- Seals one side of a 95 mm ceramic ball in abrasive slurry, and wipes it as it turns.
- Along the pipe from the ball's centre: the liner's recess is 78 across, with its floor at 41.15.
- Flow way: 60 mm.
- A 64 × 2.5 rubber O-ring between seat and recess floor must seal and push the seat onto the ball. The seat gives 0.15 mm before it stands on the floor.
- When shut, the ball's drive slot passes 34.5 mm from the pipe's axis and must stay outside the sealing band.
- Load: 5 kN from the ball at 16 bar.
- Renewed together with the ball; 2,000 a year.

Grit would bed into a soft seat and score the ball, so this one is alumina. It is a plain ring, which suits die pressing with the groove formed in. After firing, rim and back are ground and the sphere is lapped to its ball.

The front is at 34 mm. There the 47.5 mm sphere has a radius of √(47.5² − 34²) = 33.2 mm, so the band runs from 60 to 66.3 mm across and stays 1.3 mm inside the slot's path. Its projected area is 629 mm², and 5 kN gives 8 MPa.

The back is at 41 mm, leaving the 0.15 mm of give. A groove 1.9 mm deep then squeezes the O-ring by 18% at rest. The rim is 77.5 mm, so the seat has 0.5 mm of play and centres itself on the ball.

The part in build123d (millimetres):

```python
"""Seat. Lapped with its ball and renewed with it. The O-ring in its back seals it, and presses it on with 280 N."""

from build123d import *

BORE = 60
LEAD_IN = 0.8
CORD = 2.5
GROOVE_W = 3.4
BALL_D = 95
SEAT_D = 77.5
SEAT_X = 34
SEAT_BACK = 41
SEAT_RING_D, SEAT_GROOVE_X = 64, SEAT_BACK - 1.9


def outline(*corners):
    """A polygon; a corner given as (u, v, radius) is rounded."""
    with BuildSketch() as sketch:
        with BuildLine():
            Polyline([c[:2] for c in corners], close=True)
        make_face()
        for u, v, radius in (c for c in corners if len(c) == 3):
            fillet(sketch.vertices().sort_by_distance((u, v, 0))[0], radius)
    return sketch.sketch


with BuildPart() as seat:
    with BuildSketch():
        add(outline((SEAT_X, BORE / 2), (SEAT_BACK, BORE / 2), (SEAT_BACK, SEAT_D / 2, LEAD_IN), (SEAT_X, SEAT_D / 2, LEAD_IN)))
        Circle(BALL_D / 2, mode=Mode.SUBTRACT)
        with Locations((SEAT_GROOVE_X, SEAT_RING_D / 2)):
            RectangleRounded(2 * CORD, GROOVE_W, 0.3, align=Align.MIN, mode=Mode.SUBTRACT)
    revolve(axis=Axis.X)

result = seat.part
```
